Design the bearing housing on which a robot's wheel arm rocks. 400 are needed each year.

Datum: the arm's outer face, outward positive.
- Arm: steel plate 10 mm thick, bore 40 mm, four M5 threads on a 53 mm circle
- Fixed cheeks on both sides, with inner faces at -16 and +62 mm
- Two sealed 6002 bearings (15 x 32 x 9 mm), their outer rings held 38 mm apart by a loose sleeve
- On the pin, inboard of the first bearing, a 20 mm spacing collar with a 26 mm flange, which must not fall out when the arm is off its pin
- The wheel stands 225 mm from the pivot; worst side force at the tread 204 N; the arm's other loads add about 300 N to the worst bearing
- Motion: a few degrees each way, for life, on dusty floors

Side force at the wheel tries to twist the arm off its pivot, so the bearings should stand far apart. With the 38 mm sleeve their centres are 47 mm apart, and each takes 204 x 225 / 47 = 980 N from it. With the other loads the worst one bears about 1,300 N, under half of a 6002's static rating.

The housing is turned from C45, so that both bearing seats are one straight 32 mm bore. The outside is 42 mm, for a 5 mm wall. A spigot fills the arm's bore, and a 66 x 8 mm flange takes the four screws. From -10 to +56 mm, the housing clears each cheek by 6 mm.

The bearings go in from the outer end, against a lip at -5 mm, and a circlip in a groove at 51 mm closes the stack. Behind the lip's face a 27 mm recess holds the collar's flange. The lip's 20.6 mm bore lets the collar through but not its flange, so the first bearing keeps it captive.

CAD program (build123d, mm):

```python
"""Pivot housing."""

import math
from build123d import *

UP = (Align.CENTER, Align.CENTER, Align.MIN)
ROCKER_Y, ROCKER_T = 250, 10  # outer face
PIVOT_BEARING = (15, 32, 9)  # 6002-2RS
HOUSING_SPIGOT, HOUSING_D, HOUSING_L, HOUSING_LIP, HOUSING_LIP_D, HOUSING_RECESS, HOUSING_RECESS_D = 40, 42, 56, 5, 20.6, 3, 27
HOUSING_FLANGE, HOUSING_FLANGE_T, HOUSING_CIRCLE = 66, 8, 53
SPACER_L = 38
CIRCLIP_GROOVE = 33.7
CIRCLIP_SLOT = 1.3
BEARING_Y = ROCKER_Y - ROCKER_T + HOUSING_LIP
CLEAR = {3: 3.4, 4: 4.5, 5: 5.5, 6: 6.6, 8: 9}  # ISO 273, medium


def circle(d, count, start=0):
    return [(d / 2 * math.cos(a), d / 2 * math.sin(a)) for a in (math.radians(start + 360 * k / count) for k in range(count))]


HOUSING_HOLES = circle(HOUSING_CIRCLE, 4, 45)


def half_section(points):
    """A profile of (radius, z) points, to be revolved about z."""
    with BuildSketch(Plane.XZ) as section:
        with BuildLine():
            Polyline(*points, close=True)
        make_face()
    return section.sketch


CIRCLIP_Z = BEARING_Y - ROCKER_Y + 2 * PIVOT_BEARING[2] + SPACER_L
HOUSING_OUTSIDE = [(HOUSING_SPIGOT / 2 - 0.52, -ROCKER_T), (HOUSING_SPIGOT / 2 - 0.02, 0.5 - ROCKER_T), (HOUSING_SPIGOT / 2 - 0.02, 0), (HOUSING_FLANGE / 2, 0),
                   (HOUSING_FLANGE / 2, HOUSING_FLANGE_T), (HOUSING_D / 2, HOUSING_FLANGE_T), (HOUSING_D / 2, HOUSING_L - 0.5), (HOUSING_D / 2 - 0.5, HOUSING_L)]
HOUSING_INSIDE = [(PIVOT_BEARING[1] / 2 + 0.5, HOUSING_L), (PIVOT_BEARING[1] / 2, HOUSING_L - 0.5), (PIVOT_BEARING[1] / 2, HOUSING_LIP - ROCKER_T),
                  (HOUSING_RECESS_D / 2, HOUSING_LIP - ROCKER_T), (HOUSING_RECESS_D / 2, HOUSING_LIP - HOUSING_RECESS - ROCKER_T),
                  (HOUSING_LIP_D / 2, HOUSING_LIP - HOUSING_RECESS - ROCKER_T), (HOUSING_LIP_D / 2, -ROCKER_T)]

with BuildPart() as housing:
    revolve(half_section(HOUSING_OUTSIDE + HOUSING_INSIDE), Axis.Z)
    with Locations((0, 0, CIRCLIP_Z)):
        Cylinder(CIRCLIP_GROOVE / 2, CIRCLIP_SLOT, align=UP, mode=Mode.SUBTRACT)
    with Locations(*HOUSING_HOLES):
        Hole(CLEAR[5] / 2)

result = housing.part
```
